Five times a year we need the upper body that hangs a soft gripper from its stand and covers the air tubes. Below, it meets a 62 mm rounded square with R16 corners, which has M3 threads on a 43 mm square under seats 7.5 mm wide and 2 mm deep. Above is a stand plate with four M5 screws on a 42 mm circle, a 28 mm hollow spigot with a 24 mm bore and a 4 mm dowel midway between two screws on that circle, both 5 mm long. Four 6 mm tubes start 2.2 mm above the lower joint, 23.7 mm from the centre, leaning inward 26 degrees. They must leave through the spigot with bends of at least 30 mm radius. A 100 N sideways knock can act 19 mm below the lower joint. The height is open, up to 55 mm.

The tubes set the height. Leaning at 26 degrees and bending at 30 mm radius, they turn upright about 41 mm above the joint, so the housing is 39.5 mm high. At 29.5 mm they would run into the ring round the central opening.

It is a PLA filament print with its mounting face on the bed, so pillars, bosses and spigots grow upward without support. Walls are 2 mm and the top is 3 mm. The knock gives 100 x 58.5 mm = 5.85 N m at the top, about 98 N on each of two M5 inserts, or 139 N on one in a diagonal knock. The inserts sit in bosses 11 mm across and 11 mm deep.

Four corner pillars carry the M3 screws. Their 7.2 mm bores open at the mounting face for the key. The 1.8 mm spigots stop short of the 2 mm seats, so rim and pillars bear. The pilot bore is 28.2 mm, eased at both ends.

The model, in FreeCAD:

```python
"""Housing."""

import math

import FreeCAD as App
import Part
from FreeCAD import Vector

BODY, BODY_R = 62, 16  # across flats and corner radius, where holder and housing meet
LEAD_IN = 0.4
HOUSING_H = 39.5
HOUSING_WALL, HOUSING_TOP = 2, 3
PILLAR_SPAN, PILLAR_D, PILLAR_BORE, PILLAR_BLEND = 43, 11, 7.2, 1.5
SPIGOT_D = 7
SPIGOT_H = 1.8
PILLAR_HOLE, HEAD_Z = 3.4, 6
FLANGE_CIRCLE, BOSS_D, BOSS_H = 42, 11, 11
PILOT_D, PILOT_L, PILOT_MOUTH = 28.2, 6, 1  # one opening for all four tubes, which lean together by themselves
DOWEL_D, DOWEL_L = 4.2, 6
HOUSING_SCREW = (3, 12, 6.72, 1.86, 2)
FLANGE_INSERT = (5, 6, 7)
INSERT_ROOM, INSERT_MOUTH = 2, 0.3  # room under an insert for the melt and the screw's tip, and its hole's chamfer
DOWN = Vector(0, 0, -1)


def pillars(z):
    half = PILLAR_SPAN / 2
    return [Vector(x, y, z) for x in (-half, half) for y in (-half, half)]


def flange_holes(z):
    angles = [math.radians(a) for a in (45, 135, 225, 315)]
    return [Vector(FLANGE_CIRCLE / 2 * math.cos(a), FLANGE_CIRCLE / 2 * math.sin(a), z) for a in angles]


def short_arc(centre, start, end):
    middle = (start - centre) + (end - centre)
    middle.normalize()
    return Part.Arc(start, centre + middle * (start - centre).Length, end).toShape()


def swap(point):
    """Mirror a point across the corner's diagonal."""
    return Vector(point.y, point.x, point.z)


def room_profile():
    """Rounded square that goes round a pillar in each corner, with blends between wall and pillar."""
    flat = BODY / 2 - HOUSING_WALL
    wall_r = BODY_R - HOUSING_WALL
    pillar_r = PILLAR_D / 2
    corner = Vector(flat - wall_r, flat - wall_r, 0)
    pillar = Vector(PILLAR_SPAN / 2, PILLAR_SPAN / 2, 0)
    outward = Vector(math.sqrt(0.5), math.sqrt(0.5), 0)
    sideways = Vector(math.sqrt(0.5), -math.sqrt(0.5), 0)

    # The blend's centre, from its distances to the centres of corner and pillar
    to_corner = wall_r - PILLAR_BLEND
    to_pillar = pillar_r + PILLAR_BLEND
    apart = (pillar - corner).Length
    along = (apart**2 + to_corner**2 - to_pillar**2) / (2 * apart)
    blend = corner + outward * along + sideways * math.sqrt(to_corner**2 - along**2)

    start = Vector(flat, flat - wall_r, 0)
    on_wall = corner + (blend - corner) * (wall_r / to_corner)
    on_pillar = pillar + (blend - pillar) * (pillar_r / to_pillar)
    quarter = [
        short_arc(corner, start, on_wall),
        short_arc(blend, on_wall, on_pillar),
        Part.Arc(on_pillar, pillar - outward * pillar_r, swap(on_pillar)).toShape(),
        short_arc(swap(blend), swap(on_pillar), swap(on_wall)),
        short_arc(corner, swap(on_wall), swap(start)),
        Part.LineSegment(swap(start), Vector(wall_r - flat, flat, 0)).toShape(),
    ]
    edges = [e.rotated(Vector(0, 0, 0), Vector(0, 0, 1), turn) for turn in (0, 90, 180, 270) for e in quarter]
    return Part.Face(Part.Wire(edges))


def countersunk_hole(top, radius, sink_radius, depth):
    """Hole down from top, with a 90 degree countersink."""
    sink = sink_radius - radius
    cone = Part.makeCone(sink_radius, radius, sink, top, DOWN)
    return cone.fuse(Part.makeCylinder(radius, depth - sink, top + DOWN * sink, DOWN))


housing = Part.makeBox(BODY, BODY, HOUSING_H, Vector(-BODY / 2, -BODY / 2, 0))
housing = housing.makeFillet(BODY_R, [e for e in housing.Edges if e.BoundBox.ZLength > HOUSING_H / 2])

# Room for the adapters and tubes, with a pillar in each corner
housing = housing.cut(room_profile().extrude(Vector(0, 0, HOUSING_H - HOUSING_TOP)))

# Under the mounting face: a ring round the pilot bore, and bosses for inserts and dowel
centre = Vector(0, 0, HOUSING_H)
dowel = Vector(0, FLANGE_CIRCLE / 2, HOUSING_H)
added = [Part.makeCylinder(PILOT_D / 2 + HOUSING_WALL, PILOT_L, centre, DOWN)]
added += [Part.makeCylinder(BOSS_D / 2, BOSS_H, place, DOWN) for place in flange_holes(HOUSING_H)]
added.append(Part.makeCylinder(DOWEL_D / 2 + HOUSING_WALL, DOWEL_L + HOUSING_WALL, dowel, DOWN))

# Each pillar has a spigot, and a countersink at the bottom of a bore for the key
for place in pillars(0):
    spigot = Part.makeCylinder(SPIGOT_D / 2, SPIGOT_H, place, DOWN)
    added.append(spigot.makeChamfer(LEAD_IN, [e for e in spigot.Edges if e.CenterOfMass.z < -SPIGOT_H + 0.01]))
housing = housing.fuse(added).removeSplitter()

holes = []
for place in pillars(HEAD_Z + (PILLAR_BORE - HOUSING_SCREW[2]) / 2):
    holes.append(countersunk_hole(place, PILLAR_HOLE / 2, PILLAR_BORE / 2, HOUSING_H))
    holes.append(Part.makeCylinder(PILLAR_BORE / 2, HOUSING_H, place))

# Blind holes for inserts and dowel, and the pilot bore, eased at both ends
_, insert_d, insert_l = FLANGE_INSERT
for place in flange_holes(HOUSING_H):
    holes.append(countersunk_hole(place, insert_d / 2, insert_d / 2 + INSERT_MOUTH, insert_l + INSERT_ROOM))
holes.append(countersunk_hole(dowel, DOWEL_D / 2, DOWEL_D / 2 + LEAD_IN, DOWEL_L))
holes.append(countersunk_hole(centre, PILOT_D / 2, PILOT_D / 2 + LEAD_IN, PILOT_L))
housing = housing.cut(holes).removeSplitter()

mouth = [
    e
    for e in housing.Edges
    if isinstance(e.Curve, Part.Circle)
    and abs(e.Curve.Radius - PILOT_D / 2) < 0.01
    and abs(e.CenterOfMass.z - (HOUSING_H - PILOT_L)) < 0.01
]
housing = housing.makeChamfer(PILOT_MOUTH, mouth)

result = housing
Part.show(result)
```
